If the ram of an axle jack loses its oil, two struts must hold the scissor arms up. Each strut hangs from a 40 mm pin at the arms' crossing and drops by its own weight into a 25 mm thick rack, where five notches of 12.1 mm radius catch it with their centres 230 mm from the pin. It leans between 24 and 65 degrees from upright. The lowest notch is the worst: there the 66.7 kN load puts about 100 kN into each strut. A release plate fastens to the outer face 50 mm from the pin, and at the end of its swing the strut meets an 18 mm screw head, 50 mm along from the pin and 44 mm off the strut's centre line. The shop builds 150 jacks a year, so 300 struts.

The strut works in pure compression between a pin and a notch, so a flat plate will do. It is laser-cut from 20 mm S355; the 40.5 mm pin hole is drilled, an M8 hole is tapped for the release plate, and the piece is powder-coated.

The nose is rounded to 12 mm, which seats in the 12.1 mm notch at any lean. It sets the narrowest section: 100 kN / (24 × 20) = 208 MPa. The strut keeps that 24 mm width for the last 50 mm, so that it can enter a notch, then widens to 70 mm at the hub.

The hub's half width of 35 mm meets the stop screw's head on a straight flank and leaves almost 15 mm of steel around the pin. At about 1.9 kg the strut is heavy enough to fall in without a spring.

The part in CadQuery (millimetres):

```python
"""Lock strut. Falls into the rack by its weight as soon as the release lever is let go; its stop keeps it from going over the top."""

import cadquery as cq

PLAY = 0.5  # pins keep the size of their bright bar, and their holes are this much larger
JACK_T = 20
JACK_PIN = 40
STRUT_L = 230
STRUT_B = 70
STRUT_NOSE = 12
STRUT_SCREW = 50

result = (
    cq.Workplane("XY")
    .workplane(offset=-JACK_T / 2)
    .moveTo(STRUT_NOSE, -STRUT_L)
    .lineTo(STRUT_NOSE, 50 - STRUT_L)
    .lineTo(STRUT_B / 2, -STRUT_B)
    .lineTo(STRUT_B / 2, 0)
    .threePointArc((0, STRUT_B / 2), (-STRUT_B / 2, 0))
    .lineTo(-STRUT_B / 2, -STRUT_B)
    .lineTo(-STRUT_NOSE, 50 - STRUT_L)
    .lineTo(-STRUT_NOSE, -STRUT_L)
    .threePointArc((0, -STRUT_L - STRUT_NOSE), (STRUT_NOSE, -STRUT_L))
    .close()
    .moveTo(0, 0)
    .circle((JACK_PIN + PLAY) / 2)
    .moveTo(0, -STRUT_SCREW)
    .circle(8 / 2)
    .extrude(JACK_T)
)
```
